A bogged cargo robot is pulled out backwards by a strap bridle on two points at its tail. Design one of these points.
- It is fixed to an upright hull wall of 5 mm steel.
- The pull is 6 kN, straight out from the wall or up to 30 degrees to either side.
- It takes a shackle with a 22 mm pin, often muddy. The shackle's ears are 46 mm across and must turn clear of the wall.
- It may stand out no more than 80 mm, or it passes the tailgate's hinge.
- People brush past it, and straps rub on it.
- Outdoors all year; 1,200 a year.

A single upright plate does this job: 10 mm S355, cut by laser and welded to the wall along its full 113 mm height. The long root spreads the pull into the thin wall.

The eye is 32 mm, which leaves a muddy 22 mm pin plenty of play. Its centre is 29 mm from the wall, so the shackle's ears turn with 6 mm to spare. At least 11 mm of steel is left round the eye.

The sideways pull is the hard case. Drawn tight, the pin's centre lies 34 mm from the wall: 3 kN x 34 mm = 102 N m across the plate. The eye is near the root's lower end, so only about 27 + 34 = 61 mm of the root works: 100 MPa, and 9 MPa more from the 5.2 kN outward, well under the steel's 355 MPa. The wall is the weaker part. At 5 mm it takes about half the moment on each side of the root, some 200 MPa, and the outward pull bends it further. So before the series starts, a lug welded to a hull is pulled with 6 kN at 30 degrees, and the wall checked for a lasting bulge. The lug stands out 59 mm at the eye's end and tapers toward the top. Its outer corners are rounded, 20 and 16 mm, and tumbling takes the burr off all edges for hands and straps. Two 13.5 mm holes lie above the eye.

CAD program (CadQuery, mm):

```python
"""Recovery lug, drawn lying flat: X runs out from the wall, Y up from the root's lower end."""

import cadquery as cq

CLEAR = {3: 3.4, 4: 4.5, 5: 5.5, 6: 6.6, 8: 9, 10: 11, 12: 13.5, 16: 17.5}  # clearance holes
LUG_T = 10
LUG_H = 113
LUG_FOOT = 66
LUG_HEAD = 32
LUG_EYE, LUG_EYE_D, LUG_HOLES = (29, 27), 32, [(23, 66), (16, 95)]


result = (
    cq.Workplane("XY")
    .polyline([(0, 0), (LUG_FOOT, 0), (LUG_HEAD, LUG_H), (0, LUG_H)])
    .close()
    .extrude(LUG_T)
    .edges("|Z")
    .edges(cq.selectors.NearestToPointSelector((LUG_FOOT, 0, LUG_T / 2)))
    .fillet(20)
    .edges("|Z")
    .edges(cq.selectors.NearestToPointSelector((LUG_HEAD, LUG_H, LUG_T / 2)))
    .fillet(16)
    .faces(">Z")
    .workplane(origin=(0, 0, 0))
    .pushPoints([LUG_EYE])
    .hole(LUG_EYE_D)
    .pushPoints(LUG_HOLES)
    .hole(CLEAR[12])
)
```
